- Carries a servo motor on a shoulder reducer of a palletizing arm and closes the reducer's grease room.
- Datum: the reducer's outer face, on its axis.
- Reducer: rim of 284 mm, 6 high, with a 281×2 O-ring in a groove round it, 3 above the datum; 24 M12 screws on a 305 circle, the first at 7.5°, which go on through it. Up to 7 above the datum the plate lies in a 338 bore.
- Motor: face at 55 above the datum, 180 square, pilot 114.3, four M12 on 200. It weighs 31 kg and reacts 88 N m.
- On one side of the arm a rod passes above the axis, from 37 above the datum outward. Its edge comes within 113 of the axis.
- Old grease must be let out while new grease is pumped in.
- Two per arm, 800 a year.

Everything here is round except the motor and the passing rod, so the plate is turned from a slice of C45 bar. Both pilots are cut in one chucking, which puts the motor on the reducer's axis.

The flange is 334 across, to enter the 338 bore, and 22 thick. A recess of 284.06, 8 deep, fits over the reducer's rim and leaves 2 mm above it. The rim's O-ring seals against the recess's wall, and its chamfered mouth leads the ring in; liquid gasket seals the motor's face. A boss of 232 lifts the motor's face to 55 and has metal round the four M12 threads.

A round boss would reach out to 116, and the rod comes within 113. Four flats, 184 apart, bring the boss's side in to 92, just outside the motor's own flange. The same plate serves both sides of the arm.

An M8×1 port beside the boss opens into the grease room and takes a plug.

The model, in CadQuery:

```python
"""Motor plate."""

import cadquery as cq

PLAY = 0.06
PITCH = {3: 0.5, 4: 0.7, 5: 0.8, 6: 1, 8: 1.25, 10: 1.5, 12: 1.75, 16: 2, 20: 2.5, 24: 3}
CLEAR = {3: 3.4, 4: 4.5, 5: 5.5, 6: 6.6, 8: 9, 10: 11, 12: 13.5, 16: 17.5, 20: 22}
TAP_DRILL = {3: 2.5, 4: 3.3, 5: 4.2, 6: 5, 8: 6.8, 10: 8.5, 12: 10.2, 16: 14, 20: 17.5, 24: 21}
MOTOR_PILOT, MOTOR_CIRCLE, MOTOR_SCREW = 114.3, 200, 12


def tap_cutter(size, depth):
    """A tapped hole with its drill's cone, going down from the origin."""
    d, deep = TAP_DRILL[size], depth + 3 * PITCH[size]
    return (
        cq.Workplane("XZ")
        .polyline([(0, -deep - 0.3 * d), (d / 2, -deep), (d / 2, -depth), (size / 2, -depth), (size / 2, 0), (0, 0)])
        .close()
        .revolve(360, (0, 0), (0, 1))
        .val()
    )


REDUCER_D = 325
REDUCER_PILOT = 284
PLATE_T, PLATE_H, PLATE_BOSS, PLATE_FLATS = 22, 55, 232, 184  # the rear rod passes over the upper flat
CHAMFER = 1

flange_r = (REDUCER_D + 9) / 2
boss_r = PLATE_BOSS / 2
recess_r = (REDUCER_PILOT + PLAY) / 2
bore_r = MOTOR_PILOT / 2

# flange and boss, with the pilot bores for the reducer and the motor
plate = (
    cq.Workplane("XZ")
    .polyline([
        (recess_r + CHAMFER, 0),
        (flange_r - CHAMFER, 0),
        (flange_r, CHAMFER),
        (flange_r, PLATE_T - CHAMFER),
        (flange_r - CHAMFER, PLATE_T),
        (boss_r, PLATE_T),
        (boss_r, PLATE_H - CHAMFER),
        (boss_r - CHAMFER, PLATE_H),
        (bore_r + CHAMFER, PLATE_H),
        (bore_r, PLATE_H - CHAMFER),
        (bore_r, 8 + CHAMFER),
        (bore_r + CHAMFER, 8),
        (recess_r, 8),
        (recess_r, CHAMFER),
    ])
    .close()
    .revolve(360, (0, 0), (0, 1))
)

# flats on the boss
plate = plate.cut(
    cq.Workplane("XY", origin=(0, 0, PLATE_T))
    .circle(REDUCER_D)
    .rect(PLATE_FLATS, PLATE_FLATS)
    .extrude(PLATE_H)
)

# reducer screws, and an M8 fine thread into the recess
flange_top = cq.Workplane("XY", origin=(0, 0, PLATE_T))
plate = plate.copyWorkplane(flange_top).polarArray(305 / 2, 7.5, 360, 24).hole(CLEAR[12])
plate = plate.copyWorkplane(flange_top).pushPoints([(0, 130)]).hole(8)

# motor screws
motor_tap = tap_cutter(MOTOR_SCREW, 2 * MOTOR_SCREW + 1)
result = (
    plate.copyWorkplane(cq.Workplane("XY", origin=(0, 0, PLATE_H)))
    .polarArray(MOTOR_CIRCLE / 2, 45, 360, 4)
    .cutEach(lambda loc: motor_tap.moved(loc), True)
)
```
